This plug closes the underside of a glider's rudder gear head against the sea at 20 bar, and carries the lower bearing of the rudder shaft. The head is of anodised aluminium. Heights are from the head's underside, upward. The opening has an M16 x 1 thread up to 6 mm, is 15 mm wide up to 7.6, and continues as a smooth 14 mm bore with a lead-in. The bearing, 9 mm outside and 4 mm wide, must stand with its lower face at 7 mm, because its height sets the mesh of a small bevel gear. The gear's 8 mm hub reaches down to 11.5 mm, and its wider part begins at 14.3. Below the head a cover leaves a recess 20 mm across and 2.4 mm deep. The plug comes out for service; 60 a year.

One part has to seal, hold a bearing and set a gear's height, so its diameters should share one axis. I turn, bore and thread it in a single set-up from 316, which stands bare in the sea. The aluminium round it does not stand so well: the thread lies on the wet side of the O-ring, where the head would corrode against the steel and seize the plug. Medium threadlocker all round the thread keeps the water out, and still lets the plug be unscrewed.

A thread is a poor height stop. A flange, 19 mm across and 2 mm thick, seats on the head instead, and the bearing's ledge is cut 7 mm above it. The flange also takes the sea's push, 2.0 x 154 mm² = 310 N, off the thread.

The O-ring sits above the thread, in the smooth bore. Its groove is 11.7 mm at the root, which squeezes a 1.5 mm cord by about 23% and leaves 1.35 mm of wall round the bearing. The bearing's seat is 8.99 mm, a light press, and a 7 mm relief under it frees the inner ring. The top ends at 13 mm, below the gear's wide part. A 1.5 mm slot takes a driver.

The model, in FreeCAD:

```python
"""Gear plug. z points up, and the head's underside, the brief's datum, is at z = -19."""

import FreeCAD as App
import Part
from FreeCAD import Vector


def turn(outside, inside, grooves):
    """Revolves the face between an outer and an inner profile about z, and cuts its grooves.

    outside, inside: (radius, z) with z rising. grooves: (from z, to z, root radius).
    """
    points = [Vector(r, 0, z) for r, z in outside + inside[::-1]]
    face = Part.Face(Part.makePolygon(points + points[:1]))
    shape = face.revolve(Vector(0, 0, 0), Vector(0, 0, 1), 360)
    top = max(p[0] for p in outside) + 1
    for z0, z1, root in grooves:
        base = Vector(0, 0, z0)
        ring = Part.makeCylinder(top, z1 - z0, base).cut(Part.makeCylinder(root, z1 - z0, base))
        shape = shape.cut(ring)
    return shape.removeSplitter()


def broken(r, z0, z1, c=0.5):
    """An outer profile of one radius with both ends chamfered."""
    return [(r - c, z0), (r, z0 + c), (r, z1 - c), (r - c, z1)]


HEAD_BOTTOM = -19
RUDDER_BEARING = (-12, -8)
GEAR_PLUG_END = HEAD_BOTTOM - 2  # its flange seats on the head, and so sets the wheel's height in the mesh
GEAR_PLUG_SLOT = 1.5

plug = turn(
    [*broken(9.5, GEAR_PLUG_END, HEAD_BOTTOM, 0.3), (8, HEAD_BOTTOM), (8, -14.6), (6.96, -13.6), (6.96, -6.4), (6.6, -6)],
    [(0, GEAR_PLUG_END), (0, -13), (3.5, -13), (3.5, RUDDER_BEARING[0]), (4.495, RUDDER_BEARING[0]), (4.495, -6.3), (4.8, -6)],
    [(-9.6, -7.6, 5.85), (HEAD_BOTTOM, HEAD_BOTTOM + 1.5, 7.3)],
)
slot = Part.makeBox(20, GEAR_PLUG_SLOT, GEAR_PLUG_SLOT, Vector(-10, -GEAR_PLUG_SLOT / 2, GEAR_PLUG_END))

result = plug.cut(slot).removeSplitter()
Part.show(result)
```
